This part carries one drive wheel's gearmotor on a mobile robot and lets it ride up and down 10 mm on two upright rods. Take the wheel axis and the tyre's mid-plane as datum. The gearmotor's face is 38 mm inboard; it has four M5 threads on a 66.5 mm square centred 15 mm above the axis, and a 34 mm pilot on the axis. The rods stand in the mid-plane, 104 mm before and behind the axis. On each runs a linear bearing with a 21 mm body and a 27 × 42 mm flange, whose top is 16 mm above the axis and whose two M4 screws are 32 mm apart. A 27 mm spring presses down round each bearing with 55 N.

The tyre is 150 mm across and 40 mm wide. It can load the part with 335 N upward. Indoor use; 400 a year.

The load arrives in the plane of the rods, but the motor's face is 38 mm inboard, so something must reach across. I cut one 5 mm steel plate and bend two perches outward from it, beyond the tyre before and behind. Each perch takes 168 N at 35.5 mm from the plate's middle: 6 N m on a 46 × 5 mm section, or 31 MPa. The same 6 N m twists the plate's arm between motor and perch, which is only 26 × 5 mm where the perch begins: 31 MPa in shear, as hard on the steel as a pull of 54 MPa. That is the most strained place, and mild steel yields at 235 MPa. A separate welded bracket would gain nothing and could pull the bearings out of line.

The perches are 46 mm wide to cover the 42 mm flanges, and start 81 mm from the axis, 6 mm clear of the tyre. The bearing flange sits under the perch and the spring on top of it. Both 21 mm seats are reamed in one jig after bending, which sets their distance. The bends matter as much: each bearing stands square to the face that its flange is screwed to, and with one perch bent half a degree more than the other the two can bind on their rods. So the undersides are faced 44 mm wide round the seats, and square to them, in the same jig. The M4 holes are tapped in the 5 mm plate. The pilot sits in a 34.4 mm slot, open below.

CAD program (CadQuery, mm):

```python
"""Carriage. Carries the gearmotor between two perches, each with a linear bearing through it and a spring on it. The pilot's seat is open below.

Drawn where it stands in the robot, at the top of its travel: the origin is on the floor midway between the two drive wheels, x points outboard and z up.
The wheel axis lies at z = 75 and the tyre's mid-plane at x = 190."""

import cadquery as cq

BASE_Z = 67
BASE_T = 5
DECK_Z = BASE_Z + BASE_T
CARRIAGE_T = 5
WHEEL_D = 150
TRACK = 380
AXLE_Z = WHEEL_D / 2
MOTOR_X = 152
MOTOR_SIDE = 80
MOTOR_OFFSET = 15
MOTOR_HOLES = 66.5
MOTOR_PILOT = 34
GUIDE_AT = (TRACK / 2, 104)
WHEEL_DROOP = 10
STOP_WASHER = (11.5, 21, 3)
SLIDER = (21, 57)
SLIDER_FLANGE = (27, 42, 6)
SLIDER_SCREWS = 32
SLIDER_Z = DECK_Z + STOP_WASHER[2] + WHEEL_DROOP
PERCH_Z = SLIDER_Z + SLIDER_FLANGE[2]
CLEAR = {2.2: 2.5, 2.9: 3.3, 3: 3.4, 4: 4.5, 5: 5.5, 6: 6.6, 8: 9}

SLIDER_HOLES = [(0, -SLIDER_SCREWS / 2), (0, SLIDER_SCREWS / 2)]


def bent_perch(at_y, width):
    """A bent strip, upright against the motor plate and level under the spring; the inner radius is its thickness."""
    t = CARRIAGE_T
    return (
        cq.Workplane("XZ", origin=(0, at_y, 0))
        .moveTo(MOTOR_X, knee + 5)
        .lineTo(MOTOR_X, PERCH_Z + 2 * t)
        .tangentArcPoint((2 * t, -2 * t), relative=True)
        .lineTo(x + 17, PERCH_Z)
        .lineTo(x + 17, PERCH_Z + t)
        .lineTo(MOTOR_X + 2 * t, PERCH_Z + t)
        .tangentArcPoint((-t, t), relative=True)
        .lineTo(MOTOR_X + t, knee + 5)
        .close()
        .extrude(width / 2, both=True)
    )


(x, y), half, middle = GUIDE_AT, MOTOR_SIDE / 2 + 4, AXLE_Z + MOTOR_OFFSET
knee, perch = PERCH_Z + 2 * CARRIAGE_T, SLIDER_FLANGE[1] + 4
rear = [(half, middle - half), (half, knee), (y + perch / 2, knee), (y + perch / 2, knee + 18), (half, middle + half)]
motor_face = cq.Workplane("YZ", origin=(MOTOR_X, 0, 0))

p = (
    motor_face.polyline(rear + [(-u, z) for u, z in rear[::-1]])
    .close()
    .extrude(CARRIAGE_T)
    .edges("|X")
    .filter(lambda e: abs(e.Center().y) < y or e.Center().z > knee + 1)
    .fillet(3)
)

for side in (-1, 1):
    p = (
        p.union(bent_perch(side * y, perch))
        .copyWorkplane(cq.Workplane("XY", origin=(x, side * y, PERCH_Z)))
        .circle(SLIDER[0] / 2)
        .pushPoints(SLIDER_HOLES)
        .circle(4 / 2)
        .cutBlind(CARRIAGE_T)
    )

p = (
    p.copyWorkplane(motor_face)
    .center(0, AXLE_Z / 2)
    .slot2D(AXLE_Z + MOTOR_PILOT + 0.4, MOTOR_PILOT + 0.4, 90)
    .cutBlind(CARRIAGE_T)
    .copyWorkplane(motor_face)
    .center(0, middle)
    .rarray(MOTOR_HOLES, MOTOR_HOLES, 2, 2)
    .circle(CLEAR[5] / 2)
    .cutBlind(CARRIAGE_T)
)

result = p
```
